- Carries a drone's motor at the end of its arm, with a lamp below.
- Datum: the motor's seat, on the rotor axis; x outboard, z up, mm.
- Motor: foot 29 across, 4 thick, with M3 threads on a 16 x 19 cross turned 45° to the arm. M3 x 6 screws come from below. The 30 mm rotor starts at z = 5.5; blades turn above z = 26. The shaft's end, with a 7 mm clip, hangs 2.1 below the seat.
- Arm: carbon tube, 12 x 10, entering at x = -38, z = -3.2 and rising 15.5° outboard. It ends 16.4 inside and must not turn.
- Leads come out of the tube to motor and lamp, and on two of the six arms to an aerial on the lamp's cover.
- Lamp board: 24 across, top at z = -4.4, two ST2.2 screws 9 each side. Its cover is 31.2 across and meets the part at z = -4.5. A tongue on the cover, up to 11.6 wide, closes the neck from below, from x = -28.2 outboard.
- Loads: 6.8 N lift, 0.13 N m torque, 15 g landings.
- Rain, sun; 36,000 a year.

Lift acts 38 mm from the neck's mouth, so in flight the tube joint sees only 0.26 N m. Stiffness and a sound bond matter more than strength, and glass-filled nylon suits both.

The pod is a cup 37.4 mm across. Its bore leaves about 1.4 mm round the rotor. The floor is 2.2 mm thick, which leaves 3.8 mm of each M3 screw in the motor's foot. A 9 mm hole in the middle clears the shaft's clip.

The neck grips the tube all round for its first 8 mm. That bore slants, so a level slide cores it roughly and a drill then brings it to 12.1 mm. A wedge enters a notch in the tube's end and sets its angle.

Beyond the full bore the neck is open underneath, where the leads leave the tube. One slot in the floor takes the lamp's and the aerial's leads down. Two bosses carry the lamp board.

The pod does not keep rain off the lamp: water that gets into the cup runs through the slot onto the lamp board, and in a closed cover it would stand as high as the board. So the cover's designer is asked for a 6 mm hole in the middle of its floor. Surface tension can hold about 5 mm of water over it, and the board lies 7 mm above the cover's underside; over a 3 mm hole it could hold 10 mm, and wet the board. The lamp board's designer is asked for a protective lacquer, put on after the leads are soldered, since their pads lie right under the slot.

The part in CadQuery (millimetres):

```python
"""Motor pod."""

import math
import cadquery as cq

ROTOR_R = 260
DRAFT = 1
RIB_DRAFT = 0.6
PILOT_D = 1.8
BOSS_D = 4.8
DIHEDRAL = 15.5
ROOT_END = (127, 12.5)  # where the tube leaves the fitting at its inner end: distance from the drone's middle, and height on the same scale as MOTOR_Z
TUBE_D, TUBE_BORE, GLUE_GAP = 12, 10, 0.1
TUBE_X = (-20, 115)
KEY_L = 2.4
KEY_HALF = (1.5, 0.3)
MOTOR_Z = 42
POD_END = 222
POD_R, POD_BORE_R, POD_Z, POD_FLOOR = 18.7, 16.3, (-4.5, 8.5), 2.2
SKIRT_R, POD_WAY_D, POD_WINDOW_X = (14.4, 16), 10, -28.5
RIM_TILT, RIM_ROUND = 6, 1.2
NECK = [(-43, 7.9, 8.1), (-36, 8.1, 8.2), (-29, 8.5, 8.3), (-23, 9.3, 8.4), (-18, 11, 8.4), (-14, 13, 8.3), (-10, 14.4, 8.2)]  # x, half width, half height
LAMP_Z = -5.4
LAMP_T = 1
LAMP_SCREW_R = 9
FOOT_HOLES = [(8, 0), (-8, 0), (0, 9.5), (0, -9.5)]
FOOT_TURN = 45
RISE = math.tan(math.radians(DIHEDRAL))
POD_MOUTH = (POD_END - ROTOR_R, 0, ROOT_END[1] + (POD_END - ROOT_END[0]) * RISE - MOTOR_Z)
TUBE_WAY = (math.cos(math.radians(DIHEDRAL)), 0, math.sin(math.radians(DIHEDRAL)))
POD_TUBE_AT = cq.Plane(origin=POD_MOUTH, xDir=TUBE_WAY, normal=(-TUBE_WAY[2], 0, TUBE_WAY[0]))  # x along the tube
POD_MOUTH_PLANE = cq.Plane(origin=POD_MOUTH, xDir=(0, 1, 0), normal=TUBE_WAY)  # across the tube, y upward
POD_SOCKET = TUBE_X[1] - (POD_END - ROOT_END[0]) / math.cos(math.radians(DIHEDRAL))


def post(x, y, d, z0, z1, angle=RIB_DRAFT):
    """A round boss or core pin, d across at z0 and narrowing toward z1."""
    high = abs(z1 - z0)
    return cq.Solid.makeCone(
        d / 2, d / 2 - high * math.tan(math.radians(angle)), high,
        cq.Vector(x, y, z0), cq.Vector(0, 0, 1 if z1 > z0 else -1),
    )


def tube_key():
    """The wedge that clocks a tube whose end lies on x = 0."""
    wide, narrow = KEY_HALF
    low, high = TUBE_BORE / 2 + 0.3, TUBE_D / 2 + 0.4
    return (
        cq.Workplane("XY", origin=(0, 0, low))
        .polyline([(-0.5, -wide), (0, -wide), (KEY_L, -narrow), (KEY_L, narrow), (0, wide), (-0.5, wide)])
        .close()
        .extrude(high - low)
    )


def oval(x, half, low, high, fullness, first=0):
    """A section across x between an ellipse (fullness 2) and a rectangle."""
    turns = [math.radians(first + 22.5 * k) for k in range(16)]
    reach = [(abs(math.cos(t)) ** fullness + abs(math.sin(t)) ** fullness) ** (-1 / fullness) for t in turns]
    points = [
        cq.Vector(x, half * r * math.cos(t), (low + high) / 2 + (high - low) / 2 * r * math.sin(t))
        for t, r in zip(turns, reach)
    ]
    edge = cq.Edge.makeSpline(points, periodic=True, parameters=[float(k) for k in range(17)])
    return cq.Wire.assembleEdges([edge])


def tube_height(x):
    """Height of the tube's axis in the pod."""
    return POD_MOUTH[2] + (x - POD_MOUTH[0]) * RISE


def pod_outside():
    """The motor pod; its origin is the motor's foot."""
    widest = tube_height(NECK[-1][0])
    tilt = math.radians(RIM_TILT)
    rim = cq.Plane(
        origin=(0, 0, POD_Z[1]),
        xDir=(math.cos(tilt), 0, -math.sin(tilt)),
        normal=(math.sin(tilt), 0, math.cos(tilt)),
    )
    above_rim = cq.Workplane(rim).rect(120, 120).extrude(40)

    # the side bellies from the widest place down to the skirt
    start = cq.Vector(POD_R, widest, 0)
    chord = cq.Vector(SKIRT_R[1], POD_Z[0], 0) - start
    tangent, along = cq.Vector(-0.04, -1, 0).normalized(), chord.normalized()
    middle = start + (tangent + along) * (chord.Length / (2 * (1 + tangent.dot(along))))

    pod = (
        cq.Workplane("XZ")
        .moveTo(POD_R, widest)
        .lineTo(POD_R - 0.3, POD_Z[1] + 3)
        .lineTo(0, POD_Z[1] + 3)
        .lineTo(0, POD_Z[0])
        .lineTo(SKIRT_R[1], POD_Z[0])
        .threePointArc((middle.x, middle.y), (POD_R, widest))
        .close()
        .revolve(360, (0, 0), (0, 1))
        .cut(above_rim)
        .faces(">Z")
        .edges()
        .fillet(RIM_ROUND)
    )

    neck = cq.Solid.makeLoft(
        [oval(x, half, tube_height(x) - high, tube_height(x) + high, 2.4, 90) for x, half, high in NECK]
    )
    pod = pod.union(cq.Workplane(obj=neck).cut(above_rim))
    pod = pod.cut(cq.Workplane(POD_MOUTH_PLANE).rect(120, 120).extrude(-40))

    pod = pod.cut(post(0, 0, 2 * POD_BORE_R + 0.4, POD_Z[1] + 3, 0, DRAFT))
    pod = pod.cut(post(0, 0, 2 * SKIRT_R[1] - 0.2, POD_Z[0] - 4, POD_Z[0], DRAFT))  # seat of the lamp's cover
    pod = pod.cut(post(0, 0, 2 * SKIRT_R[0], POD_Z[0], -POD_FLOOR, DRAFT))
    for y in (-LAMP_SCREW_R, LAMP_SCREW_R):
        pod = pod.union(post(0, y, BOSS_D - 0.4, -POD_FLOOR, LAMP_Z + LAMP_T))
        pod = pod.cut(post(0, y, PILOT_D, LAMP_Z + LAMP_T, 1, 0.5))

    foot_holes = (
        cq.Workplane("XY")
        .transformed(rotate=(0, 0, FOOT_TURN))
        .pushPoints(FOOT_HOLES)
        .circle(1.7)
        .extrude(4, both=True)
    )
    pod = pod.cut(foot_holes)
    pod = pod.cut(cq.Workplane("XY").circle(4.5).extrude(4, both=True))

    # way of the lamp's and aerial's leads
    leads = (
        cq.Workplane("XY", origin=(-13.7, -3.8, -4))
        .box(13.7 - 8.5, 3.8 + 4.5, 5, centered=False)
        .edges("|Z")
        .fillet(1)
    )
    return pod.cut(leads)


def pod_socket():
    """The tube's socket, with the key at its end."""
    mouth, way = cq.Vector(*POD_MOUTH), cq.Vector(*TUBE_WAY)
    bore = cq.Solid.makeCylinder((TUBE_D + GLUE_GAP) / 2, POD_SOCKET, mouth, way)
    lead_in = cq.Solid.makeCone((TUBE_D + 1) / 2, (TUBE_D + 1) / 2 - 0.45, 0.45, mouth, way)
    key_at = cq.Location(POD_TUBE_AT) * cq.Location(cq.Vector(POD_SOCKET, 0, 0), cq.Vector(0, 0, 1), 180)
    return cq.Workplane(obj=bore).union(lead_in).cut(tube_key().val().moved(key_at))


def pod_window():
    """The neck is open from below where the tube ends and the leads go on to the motor.."""
    wide, narrow = (TUBE_D + GLUE_GAP) / 2, POD_WAY_D / 2
    below_tube = (
        cq.Workplane(POD_MOUTH_PLANE)
        .polyline([(-wide, 0), (-wide - 0.3, -16), (wide + 0.3, -16), (wide, 0)])
        .close()
        .extrude(POD_SOCKET)
    )
    leads_way = (
        cq.Workplane(POD_MOUTH_PLANE)
        .moveTo(-narrow, 0)
        .threePointArc((0, narrow), (narrow, 0))
        .lineTo(narrow + 0.3, -16)
        .lineTo(-narrow - 0.3, -16)
        .close()
        .extrude(POD_SOCKET + 8)
    )
    outer = cq.Workplane("XY", origin=(-60, 0, -30)).box(POD_WINDOW_X + 60, 20, 50, centered=(False, True, False))
    return below_tube.union(leads_way).cut(outer)


result = pod_outside().cut(pod_socket()).cut(pod_window())
```
